Four motor and encoder cables leave the aluminium elbow of a welding robot through a round opening, 38 mm across. They need a closure that guides them out and keeps spatter and dust from the casting.

The opening lies in the middle of a machined face, 67 mm across, which may be tapped. The cables come through a bought rubber grommet with one tight hole per sheath; it snaps into a 21 mm hole through a 12 mm thick wall. The cables do not move against the elbow, but they are pushed aside when the motors beside them are serviced. The closure should be insulating and must not cut a sheath if the rubber is pulled out. Yearly need: 1,500.

The grommet wants a 12 mm wall, but only round its own hole. So the plate is a 4 mm flange with a collar in the middle that brings the height to 12 mm. The collar tapers from 34 to 30 mm and has the 21 mm bore.

The flange is 64 mm across, inside the 67 mm face. Four holes for M4 screws lie on a 52 mm circle: nearly 5 mm outside the 38 mm opening, and clear of the collar for the heads.

Acetal insulates and is kind to the sheaths. I turn the plate from rod and drill it. A moulded one would be cheaper by the piece, but 1,500 small discs a year hardly pay for a tool.

CAD program (CadQuery, mm):

```python
"""Gland plate."""

import cadquery as cq

GLAND_D = 64
GLAND_SECTION = [(10.5, 0), (GLAND_D / 2, 0), (GLAND_D / 2, 3), (GLAND_D / 2 - 1, 4), (17, 4), (15, 12), (10.5, 12)]

plate = (
    cq.Workplane("XZ")
    .polyline(GLAND_SECTION)
    .close()
    .revolve(360, (0, 0, 0), (0, 1, 0))
)

# screw holes
plate = (
    plate.copyWorkplane(cq.Workplane("XY", origin=(0, 0, 4)))
    .polarArray(52 / 2, 10, 360, 4)
    .hole(4.5)
)

result = plate
```
